- The one driven wheel of a small desk toy.
- Datum: middle of the tread; inward is toward the motor.
- Tyre: a soft ring, 15 mm outside, 2.6 wide, with a bore of 11.6 as moulded. It must not creep off sideways.
- Axle: 1.5 mm steel from the inner side, ending 1.0 past the datum. It is knurled where the wheel sits, to 1.6 over the crests. It must drive the wheel without slip.
- The nearest face of the motor is 10 inward.
- The floor slot, 3.8 below the axle, is open 2.9 to each side of the datum.
- Loads: 21 N mm with the wheels held, and 50 N from a hand leaning on the toy.
- Up to 240 rpm, indoors. 50,000 a year.

The tyre needs side hold and the axle needs grip. The rim is a groove 12 mm across, so the ring stretches by 0.4 mm and stays tight. A flange on each side, 0.9 mm thick, rises 0.7 mm. It ends 0.8 mm below the tread, so only the tyre touches the desk. The wheel is 4.4 mm wide, inside the slot.

The hub is 4.2 mm across and reaches 4 mm inward, which gives a bore 5 mm long. It is 1.48 mm across for a press on the 1.5 mm axle, and blind, so the axle's end sets the wheel's place without a gauge. The knurl's crests bite 0.06 mm into the bore and carry the torque; the plain press alone would slacken as the acetal relaxes. A web of 1.2 mm closes the outside.

The wheel is moulded in acetal, which is stiff and tough enough for the press fit. Two slides in the mould form the groove. The inner side is hollow, which keeps the rim to 1 mm beneath the tyre.

CAD program (build123d, mm):

```python
"""Drive wheel. z = 0 in the middle of the tyre; the hub points to -z, toward the motor. The axle's end bottoms in its bore."""

import math
from build123d import *

FIT = 0.1
FOOT_R = 0.4
LEAD = 0.3
PRESS = 0.02  # on the wire's diameter; a knurl's crests stand 0.1 more
AXLE_D = 1.5
TYRE_W = 2.6
RIM_D = 12
FLANGE_D = 13.4
FLANGE_T = 0.9
RIM_T = 1
WEB_T = 1.2
DRIVE_HUB_D = 4.2
DRIVE_HUB_L = 4
WHEEL_HALF = TYRE_W / 2 + FLANGE_T


def half_section(*points):
    """Half the section of a round piece, as (radius, z), to revolve about Z."""
    with BuildSketch(Plane.XZ) as section:
        with BuildLine():
            Polyline(*points, close=True)
        make_face()
    return section.sketch


def feet(part, z):
    """The edges where walls, ribs and bosses rise from the flat face at that height."""
    flat = part.faces().filter_by(Plane.XY).filter_by_position(Axis.Z, z - FIT / 10, z + FIT / 10)[0]
    rim, way = set(flat.edges()), flat.normal_at().Z
    rising = [face for face in part.faces() if face.geom_type != GeomType.TORUS and (face.center().Z - z) * way > FIT]
    return [edge for face in rising for edge in face.edges() if edge in rim]


def bore_section(d, mouth, depth):
    """A bore with a lead-in at its mouth; a negative depth runs toward -z."""
    return half_section((0, mouth), (d / 2 + LEAD / 2, mouth), (d / 2, mouth + math.copysign(LEAD, depth)), (d / 2, mouth + depth), (0, mouth + depth))


rim, inner, flange, hub, web = RIM_D / 2, RIM_D / 2 - RIM_T, FLANGE_D / 2, DRIVE_HUB_D / 2, WHEEL_HALF - WEB_T
with BuildPart() as wheel:
    revolve(half_section((0, -DRIVE_HUB_L), (hub, -DRIVE_HUB_L), (hub + FIT, web), (inner - FIT, web), (inner, -WHEEL_HALF), (flange, -WHEEL_HALF), (flange, -TYRE_W / 2),
                         (rim, -TYRE_W / 2), (rim, TYRE_W / 2), (flange, TYRE_W / 2), (flange, WHEEL_HALF), (0, WHEEL_HALF)), Axis.Z)
    fillet(feet(wheel.part, web), FOOT_R)
    revolve(bore_section(AXLE_D - PRESS, -DRIVE_HUB_L, DRIVE_HUB_L + web), Axis.Z, mode=Mode.SUBTRACT)

result = wheel.part
```
